A quadcopter's flight controller needs a flat seat of its own above the power board.

- The controller has a 50 × 68 mm base, long side fore and aft, and weighs 73 g. It sits on two foam tape pads, 20 × 30 mm each, centred 11 mm either side of the middle.
- Support: four standoffs, 6 mm across with M3 threads, on a 58 × 52 mm rectangle (58 across) about the same centre. Screw heads are 5.5 mm.
- Signal leads rise 36 mm either side of the centreline and must stay free.
- It should be possible to tie the controller or its leads down as well.
- Live solder joints lie about 7 mm below.
- Yearly need: 200.

The load is under a newton, so what matters is a flat, insulating seat. A piece of 2 mm phenolic laminate gives that, routed to shape with no tooling.

Width comes from the leads at 36 mm: 68 mm keeps the edges at 34, and still leaves 5 mm from each screw's centre to the side. The length of 62 mm gives the same 5 mm at the ends. The controller overhangs a little fore and aft, which does no harm, because its tape pads reach only 15 mm from the middle.

One slot on each side, 22 × 3 mm, lies between the screws. The inner edges are 27.5 mm from the centreline, outside the controller's 25, so a tie can come straight up beside the case. A notch 40 mm wide and 8 deep in each end removes about 15% of the sheet where no tape or screw needs it. Outline corners are rounded to 3 mm for the cutter.

The part in CadQuery (millimetres):

```python
"""Controller tray."""

import cadquery as cq

CLEAR = {2: 2.4, 2.5: 2.8, 3: 3.3}
PLATE_T = 2
SLOT_W = 3
TRAY = (68, 62)
TRAY_HOLES = (58, 52)


def corners(size, at=(0, 0)):
    """The four corners of a rectangular pattern."""
    return [(at[0] + sx * size[0] / 2, at[1] + sy * size[1] / 2) for sx, sy in ((1, -1), (-1, -1), (-1, 1), (1, 1))]


tray = (
    cq.Workplane("XY")
    .box(*TRAY, PLATE_T, centered=(True, True, False))
    .faces(">Z")
    .workplane(origin=(0, 0, 0))
    .pushPoints([(0, TRAY[1] / 2), (0, -TRAY[1] / 2)])
    .rect(40, 16)
    .cutThruAll()
    .edges("|Z")
    .fillet(3)
    .faces(">Z")
    .workplane(origin=(0, 0, 0))
    .pushPoints(corners(TRAY_HOLES))
    .hole(CLEAR[3])
    .faces(">Z")
    .workplane(origin=(0, 0, 0))
    .pushPoints([(s * TRAY_HOLES[0] / 2, 0) for s in (-1, 1)])
    .slot2D(22, SLOT_W, 90)
    .cutThruAll()
)

result = tray
```
